- Protects a sensor's cable along the inside of a pallet fork, from heel to tip.
- The cable is 3.2 mm in diameter and wears a heat-shrink sleeve from heel to sensor; its plug is fitted after threading.
- Datum: the carriage plate at the fork's heel, on the fork's side. The hollow of the fork runs from there to the tip piece, which starts at 1,060 mm.
- The plate is 25 mm thick and cut out as wide and as high as the hollow. The cable passes through and climbs the plate's back.
- The hollow is open below. A steel sheet closes its top, and steel bars its sides.
- When the fork is down, a leg of the truck fills most of the hollow. The upper edge of its widest part lies 8 mm below the sheet and 7.5 mm from the bar, so only the upper corner is free.
- Splinters, dust and the moving leg must not reach the cable.
- 400 a year, one for each fork.

Only a small corner stays free when the leg is inside the fork, and a round tube fits it best. At 8 mm outside diameter, tucked against sheet and bar, it clears the leg's edge by about 1.3 mm. A square duct of the same size would touch it.

I take S235 tube with a 1 mm wall, sawn to length. Steel can be welded to the fork's sheet and shrugs off splinters. The 6 mm bore leaves 2.8 mm beside the bare cable and 1.8 mm beside one in a sleeve of 0.5 mm wall, enough to pull it through a metre of straight tube.

The tube is 1,010 mm long. It starts 10 mm from the carriage plate, behind which the cable turns upward, and ends 40 mm before the tip piece, where the cable bends across to the sensor. Beyond both ends only the heat-shrink sleeve keeps splinters and dust off the cable.

Left as sawn, the mouths would have sharp edges, which can cut the cable as it is pulled in and where it bends. Both are therefore deburred and rounded by 0.5 mm inside, half the wall, before the tube is welded in.

CAD program (FreeCAD, mm):

```python
"""Fork conduit. x = 0 is the carriage plate, and the fork's tip lies toward -x; y = z = 0 is the tube's axis."""

import FreeCAD as App
import Part
from FreeCAD import Vector

X = Vector(1, 0, 0)
FORK_L = 1190

CONDUIT_X, CONDUIT_D = (-1020, -10), 8

tip = Vector(CONDUIT_X[0], 0, 0)
tube = Part.makeCylinder(CONDUIT_D / 2, CONDUIT_X[1] - CONDUIT_X[0], tip, X)
tube = tube.cut(Part.makeCylinder((CONDUIT_D - 2) / 2, FORK_L, tip, X))
mouths = [e for e in tube.Edges if isinstance(e.Curve, Part.Circle) and e.Curve.Radius < CONDUIT_D / 2 - 0.5]
tube = tube.makeFillet(0.5, mouths)  # inside both mouths, to spare the cable

result = tube
Part.show(result)
```
